A sliding yoke moves the thumb of a prosthetic hand. One end of it hangs on a roller's stud; the other needs a stud of its own, which guides it along a slot and stops it from lifting off. 26 a year.

Take the guide plate's back face as datum. The plate is 2.5 mm thick, with a slot 3.08 mm wide. On the back, the slot is widened to 5.8 mm for a depth of 0.9 mm. Other parts move just behind the plate, so nothing may stand out there. The yoke lies 0.05 mm in front of the plate, is 3 mm thick and has a 3 mm hole. Nothing may stand out of its front either.

The yoke slides 10.9 mm. The stud takes about 15 N across the slot. The plates are hard-anodised aluminium, greased; damp may get in.

One headed stud can both guide and retain. It goes in from the back, through the slot, and is pressed into the yoke with 0.024 mm of interference. That needs no thread or clip, for which there is no room.

The shank is 3.02 mm and runs in the slot with about 0.06 mm of play. Its length is 4.7 mm: 1.6 mm of plate under the recess, 0.05 mm to the yoke, 3 mm of yoke, and 0.05 mm so that the head does not clamp.

The head is 5.4 mm wide and 0.7 mm high. It slides in the recess with 0.4 mm to spare across and ends 0.15 mm below the plate's back.

At 15 N strength decides nothing. I turn it from 42CrMo4, which presses without bending, and nickel-plate it against damp. The shank's end has a lead-in.

The model, in CadQuery:

```python
"""Yoke stud. z = 0 is the underside of its head, 0.85 mm in front of the guide plate's back; the shank points to +z, toward the yoke's front."""

import cadquery as cq

KNUCKLE_Y = -8
JOINT_PIN = 3
LINK_PIN = 2
PLAY = 0.05
BRACKET_BACK = 3.5
PLANE_Y = -10.5
RADIUS_T = 2.5
PIVOT_PIN = 4
MASTER_T = 1.5
LEVER_T = 2
MASTER_PIN = 5
FRAME_Y = (KNUCKLE_Y + BRACKET_BACK, -1.5)
CAM_Y = -14.1
ROLLER_PIN = 5
YOKE_GUIDE_Y = -16.7
YOKE_GUIDE_T = 2.5
STUD_RECESS = (5.8, 0.9)
YOKE_T = 3
HEEL_Y = YOKE_GUIDE_Y - YOKE_GUIDE_T
MASTER_Y = PLANE_Y + LEVER_T / 2 + 0.1  # inner face of the rear master plate
RADIUS_Y = FRAME_Y[0] - 0.2  # rear face of the radius link
YOKE_Y = HEEL_Y - PLAY
STUDS = {"Anchor stud": (LINK_PIN, 6.6, 3.6, 0.8, 0.021), "Master stud": (MASTER_PIN, RADIUS_Y - 2 * PLANE_Y + MASTER_Y + MASTER_T + 0.1, 6.6, 0.6, 0.032),
         "Pivot stud": (PIVOT_PIN, FRAME_Y[1] - RADIUS_Y + RADIUS_T + 0.1, 6, 0.5, 0.032), "Roller stud": (ROLLER_PIN, CAM_Y - YOKE_Y + YOKE_T, 6.6, 0.6, 0.032),
         "Yoke stud": (JOINT_PIN, YOKE_GUIDE_Y - STUD_RECESS[1] + PLAY - YOKE_Y + YOKE_T, 5.4, 0.7, 0.024)}
LEAD_IN = 0.3


def stud_profile(d, length, head, height, tight):
    r = (d + tight) / 2
    return [(0, -height), (head / 2, -height), (head / 2, 0), (r, 0), (r, length - LEAD_IN), (r - 0.2, length), (0, length)]


profile = stud_profile(*STUDS["Yoke stud"])

result = cq.Workplane("XZ").polyline(profile).close().revolve(360, (0, 0, 0), (0, 1, 0))
```
